Outdoors, in paint mist, this cover closes the front of an electrical cabinet 760 mm wide and 340 mm high that stands on a flat deck. Measured from the middle of the front, ten M6 threads lie at x −340, −170, 0, 170 and 340, z ±156, and spacers hold the cover 4 mm off the cabinet's edge, which squeezes a 6 mm foam gasket, about 12 mm wide at the sides, to that thickness. An M6 earth screw goes through the cover at x −132, z −50, and a toothed washer under its cable lug bites through the paint. The cover comes off for service, and 12 are needed a year.

The gasket pushes back all along the edge, but there are screws only in the top and bottom rows. At the two sides the sheet spans 312 mm between them, and a flat one would bow and leak there. So I flange all four edges of a 2 mm aluminium sheet. Standing 18 mm high, a flange has 2 × 18³ / 12 = 972 mm⁴, where a flat strip 24 mm wide has 16.

The top and side flanges turn back over the cabinet with 2 mm of play. They reach 12 mm past its front edge, so water and paint run off outside the gasket.

The bottom can't lap over in the same way, because the cabinet stands on the deck. That flange turns outward instead, and the cover ends 2 mm above the deck.

The screw holes are 6.6 mm. Laser cutting and folding need no tool of their own for 12 covers a year, and the cover is powder coated.

CAD program (FreeCAD, mm):

```python
"""Cabinet cover. All four edges are flanged to keep the gasket squeezed; the top and side ones lap over the cabinet, and the bottom one turns out above the deck.
Y is up here, so it is the brief's z. Z points away from the cabinet, and z = 0 is the cover's back face, 4 mm in front of the cabinet's edge."""

import FreeCAD as App
import Part
from FreeCAD import Vector

SHEET = 2
CLEAR = {3: 3.4, 4: 4.5, 5: 5.5, 6: 6.6, 8: 9, 12: 13.5}  # clearance holes
CABINET = (760, 220, 340)
COVER_EARTH, COVER_FLANGE = (-132, -50), 16
CABINET_SCREWS = [(x, z) for x in range(-340, 341, 170) for z in (-156, 156)]

XZ = App.Rotation(Vector(1, 0, 0), 90)  # normal -y
YZ = App.Rotation(Vector(1, 1, 1), 120)  # normal +x


def folded(path, t=SHEET, r=None):
    """The section of a folded sheet: the metal lies left of the path, and the bends have an inside radius of r, or of one thickness if none is given."""
    path = [Vector(x, y, 0) for x, y in path]
    ways = [(b - a).normalize() for a, b in zip(path, path[1:])]
    lefts = [Vector(-w.y, w.x, 0) * t for w in ways]
    other = [p + n for p, n in zip(path, [lefts[0], *(a + b for a, b in zip(lefts, lefts[1:])), lefts[-1]])]
    edges = [Part.LineSegment(path[k], other[k]).toShape() for k in (0, -1)]
    for side in (path, other):
        start = side[0]
        for k, (a, b) in enumerate(zip(ways, ways[1:]), 1):
            outer = (a.cross(b).z > 0) == (side is path)
            radius = (r or t) + (t if outer else 0)
            # every bend is a right angle
            begin, end = side[k] - a * radius, side[k] + b * radius
            centre = side[k] + (b - a) * radius
            middle = centre + (a - b).normalize() * radius
            edges.append(Part.LineSegment(start, begin).toShape())
            edges.append(Part.Arc(begin, middle, end).toShape())
            start = end
        edges.append(Part.LineSegment(start, side[-1]).toShape())
    return Part.Face(Part.Wire(Part.sortEdges(edges)[0]))


def fold(plane, path, low, high, t=SHEET, r=None):
    """That section on a plane, drawn out from low to high along the plane's normal."""
    sheet = folded(path, t, r).extrude(Vector(0, 0, high - low))
    sheet.Placement = App.Placement(plane.multVec(Vector(0, 0, low)), plane)
    return sheet


half, low, high = CABINET[0] / 2 + 2 * SHEET, SHEET - CABINET[2] / 2, CABINET[2] / 2 + 2 * SHEET
sides = fold(XZ, [(half, -COVER_FLANGE), (half, SHEET), (-half, SHEET), (-half, -COVER_FLANGE)], 2 * SHEET - high, -low - 2 * SHEET)
ends = fold(YZ, [(high, -COVER_FLANGE), (high, SHEET), (low + SHEET, SHEET), (low + SHEET, SHEET + COVER_FLANGE)], -CABINET[0] / 2, CABINET[0] / 2)
cover = sides.fuse(ends).removeSplitter()
holes = [Part.makeCylinder(CLEAR[6] / 2, 3 * SHEET, Vector(x, y, -SHEET)) for x, y in [*CABINET_SCREWS, COVER_EARTH]]
cover = cover.cut(Part.makeCompound(holes))

result = cover
Part.show(result)
```
